- Carries a drone's 2.6 kg battery above its deck.
- Datum: body centre, x to the side, y aft.
- Four posts, 13 mm high with M5 threads, at (±71, -131) and (±62, 100).
- Battery, 100 x 198 mm, centred at (0, 8) on a glued rubber pad that will copy the tray's openings. Two 20 mm straps pass round battery and tray at y -27 and 48.
- A stop in front of the battery is screwed from below with M3 at (±12, -95).
- A cell monitor hangs under the tray at (35, -132). Its 22 x 7 mm socket looks up through it, with M3 screws 18 mm to each side.
- The main plug, 23 x 12 mm, rises past the tray at (-22, -149.5) and is pulled by hand.
- Landing: 3 g. Keep it light.
- 40 a year.

At 3 g the battery presses with 77 N between posts 231 mm apart. A flat 2 mm plate of 6061-T6 takes this. At its weakest line, across a window and the strap slots, 50 mm of width is left and the stress is about 70 MPa, against a yield of 240. That counts no stiffness from the battery.

So there is metal to spare in the middle. Three windows of 56 x 40 mm take out 35 g. The sides narrow to 114 mm along the battery and widen only to reach the posts.

Slots of 4 x 21 mm sit right at the battery's flanks, so the straps pull straight down. The front edge is cut back to y -132 behind the main plug, which leaves nearly 12 mm for fingers. A 24 x 9 mm window clears the monitor's socket. Everything is cut in one routing job, then deburred and anodised.

CAD program (CadQuery, mm):

```python
"""Battery tray."""

import cadquery as cq

M3_CLEAR = 3.4
M5_CLEAR = 5.5
PLATE = 2
PAD_WINDOW, PAD_WINDOW_YS = (56, 40, 8), (-58, 0, 58)  # through pad and tray
BATTERY_SIZE = (100, 198, 73)
BATTERY_Y = 8
BATTERY_FRONT = BATTERY_Y - BATTERY_SIZE[1] / 2
STRAP_YS = (-27, 48)
STRAP_WIDE = 20
STOP_THICK, STOP_SCREWS = 8, (-12, 12)
STOP_Y = BATTERY_FRONT - STOP_THICK / 2
MONITOR_AT, MONITOR_SCREWS, BALANCE_SIZE = (35, -132), (-18, 18), (22, 7)  # Micro-Fit 3.0, 14 poles


def both_sides(half):
    """A closed outline from the corners of its +x half."""
    return [*half, *[(-x, y) for x, y in reversed(half) if x]]


def outline(corners, radius):
    return cq.Sketch().polygon([*corners, corners[0]]).vertices().fillet(radius).reset()


def in_row(xs, at):
    return [(at[0] + x, at[1]) for x in xs]


def mirrored(points):
    return [(side * x, y) for side in (-1, 1) for x, y in points]


TRAY_POSTS = mirrored([(71, -131), (62, 100)])
TRAY_HALF = [(74, -141), (81, -130), (60, -97), (57, -60), (57, 66), (71, 97), (65, 111)]
TRAY_CORNERS = [(-51, -141), (-47, -132), (7, -132), (11, -141), *both_sides(TRAY_HALF)]
TRAY_HOLES = {M3_CLEAR: [*in_row(STOP_SCREWS, (0, STOP_Y)), *in_row(MONITOR_SCREWS, MONITOR_AT)], M5_CLEAR: TRAY_POSTS}
TRAY_WINDOWS = [(*MONITOR_AT, BALANCE_SIZE[0] + 2, BALANCE_SIZE[1] + 2, 2), *[(0, BATTERY_Y + y, *PAD_WINDOW) for y in PAD_WINDOW_YS],
                *[(x, y, 4, STRAP_WIDE + 1, 1.8) for x, y in mirrored([(BATTERY_SIZE[0] / 2 + 1, y) for y in STRAP_YS])]]


def tray_outline():
    return outline(TRAY_CORNERS, 3)


plate = cq.Workplane("XY").placeSketch(tray_outline()).extrude(PLATE)

for d, points in TRAY_HOLES.items():
    plate = plate.faces(">Z").workplane(origin=(0, 0, PLATE)).pushPoints(points).hole(d)

for x, y, wide, long, r in TRAY_WINDOWS:
    window = (
        cq.Workplane("XY")
        .box(wide, long, PLATE, centered=(True, True, False))
        .edges("|Z")
        .fillet(r)
        .translate((x, y, 0))
    )
    plate = plate.cut(window)

result = plate
```
